- Under a transformer's cover, this part pulls a porcelain bushing down onto its gasket by pushing off the cover's underside. Each of three bushings needs one: 3,000 a year.
- Datum: the bushing's axis and the underside of its foot, which rests above the cover.
- The porcelain's shank passes through a 57 mm hole. It is 54 mm across and has a groove from 13 to 26 mm below the datum, 40 mm across at its root, with 2 mm root radii.
- A pressboard cushion 2 mm thick lies between this part and the groove's lower shoulder.
- The cover's underside is 6.5 mm below the datum, and flat from the hole out to a radius of 41 mm.
- Force: 5 kN, spread evenly, as porcelain cracks under point loads.
- It is fitted and tightened from below, before the cover goes on the tank.
- It works in warm oil vapour.

The shank is as thick below the groove as above it, so a closed ring could never reach the shoulder. A horseshoe slides in from the side. Its slot is 44 mm wide, which clears the 40 mm root and its 2 mm radii and still overlaps the 54 mm shank by 5 mm a side.

Three M6 screws through the plate jack it away from the cover. At 2 N m each gives about 2 / (0.2 × 0.006) = 1.7 kN, so 5 kN together. They stand 120° apart, one opposite the slot and one in each prong, which keeps the pull central. On a radius of 37 mm their tips land on the flat part of the cover.

The plate is 8 mm thick, enough for a sound M6 thread. With the cushion it fills 10 mm of the 13 mm groove and slips in easily. The outside is 94 mm across.

It is laser-cut from S355, tapped, and zinc plated.

The part in CadQuery (millimetres):

```python
"""HV clamp. It lies on its cushion in the porcelain's groove; three screws, tightened to 2 N m, jack it away from the cover with 5 kN.
Its origin is on the bushing's axis at the plate's underside, 24 mm below the underside of the porcelain's foot; z points up to the cover."""

import math

import cadquery as cq

HV_GROOVE_D = 40
HV_GROOVE_R = 2
HV_CLAMP_T = 8
HV_JACK_R = 37
HV_JACK_AT = (60, 180, 300)


def make_horseshoe(d, thick):
    width = HV_GROOVE_D + 2 * HV_GROOVE_R
    slot = cq.Workplane("XY").center(d / 2, 0).slot2D(d + width, width).extrude(thick)
    return cq.Workplane("XY").circle(d / 2).extrude(thick).cut(slot)


clamp = (
    make_horseshoe(2 * HV_JACK_R + 20, HV_CLAMP_T)
    .faces(">Z")
    .workplane(origin=(0, 0, 0))
    .pushPoints(
        [
            (HV_JACK_R * math.cos(math.radians(a)), HV_JACK_R * math.sin(math.radians(a)))
            for a in HV_JACK_AT
        ]
    )
    .hole(2 * 3)
)

result = clamp
```
